Each paw of a walking toy hides a small one-way wheel that rolls forward freely and locks when the paw pushes back. It turns on a fixed 2 mm steel pin in a gap 5.4 mm wide and carries a rubber O-ring, 10 mm inside and 2 mm thick, as its tyre. A pawl is hinged 6 mm behind and 8.2 mm above the pin. Its claw is 1.3 mm wide, lies at the wheel's left end, looking forward, in all four paws, and can drop to 5.7 mm from the pin's axis. It falls by its own weight. The wheel should lock within 2.5 mm of backward travel at the floor. The toy weighs about 1.8 N, and dust and hair are likely. Volume: 400,000 a year.

Lost travel sets the ratchet. With 20 teeth one pitch is 18 degrees, or 2.2 mm at a 7 mm tyre radius, inside the 2.5 mm allowed. The teeth are 0.7 mm high on a 12.4 mm tip circle, so the claw reaches 0.5 mm into them, and the tyre still stands clear of them on the floor.

The ratchet is 1.45 mm wide for the 1.3 mm claw. Next to it the O-ring sits on a 10.4 mm drum, stretched by 4 %, between the ratchet and a plain flange. The whole is 5 mm wide, which leaves 0.4 mm in the gap.

Acetal runs on steel without grease, which would catch hair. The bore is 2.2 mm. A ring-shaped pocket, 4 mm deep, leaves about 1 mm of wall round the pin and under the tyre, so the roller cools evenly. The tyre's groove makes the mould part along the axis, with a slide for ratchet, pocket and bore.

The part in CadQuery (millimetres):

```python
"""Roller."""

from math import cos, radians, sin, tan
import cadquery as cq

RIB = 1.0
DRAFT = 0.6
PLAY, LEAD = 0.1, 0.3  # between a moulding and its seat, a side; a hole's lead-in
PIN = 2.0
RUN = 0.2
TYRE, DRUM, ROLLER_WIDE = (10, 2), 10.4, 5  # an O-ring, bore and cord, is stretched on the drum
GROOVE = TYRE[1] + PLAY
RATCHET, RATCHET_D, TOOTH = 20, 12.4, 0.7


def make_roller():
    """The tyre's groove lies between a flange and the ratchet. The origin is on the pin's axis at mid-width; forward is -X, up is +Y, and the ratchet's end, +Z, is the left."""
    tip, side = RATCHET_D / 2, ROLLER_WIDE / 2

    def at(r, share):
        angle = radians(360 * share / RATCHET)
        return -r * sin(angle), r * cos(angle)

    ratchet = cq.Workplane("XY").workplane(offset=GROOVE / 2).moveTo(*at(tip - TOOTH, 0))
    for k in range(RATCHET):
        ratchet = (
            ratchet.lineTo(*at(tip, k))
            .threePointArc(at(tip, k + 0.1), at(tip, k + 0.2))
            .lineTo(*at(tip - TOOTH, k + 1))
        )
    ratchet = ratchet.close().extrude(side - GROOVE / 2)

    drum = cq.Workplane("XY").workplane(offset=-GROOVE / 2).circle(DRUM / 2).extrude(GROOVE)
    flange = cq.Workplane("XY").workplane(offset=-side).circle(tip).extrude(side - GROOVE / 2)

    hub, rim = PIN / 2 + 1.1, DRUM / 2 - RIB
    narrowing = (ROLLER_WIDE - RIB) * tan(radians(DRAFT))
    pocket = (
        cq.Workplane("XZ")
        .polyline([
            (hub, side),
            (rim, side),
            (rim - narrowing, RIB - side),
            (hub + narrowing, RIB - side),
        ])
        .close()
        .revolve(360, (0, 0), (0, 1))
    )

    return (
        flange.union(drum)
        .union(ratchet)
        .cut(pocket)
        .faces("<Z")
        .workplane(origin=(0, 0, 0))
        .hole(PIN + RUN)
        .faces(">Z")
        .edges("%CIRCLE")
        .edges(cq.selectors.RadiusNthSelector(0))
        .chamfer(LEAD)
    )


result = make_roller()
```
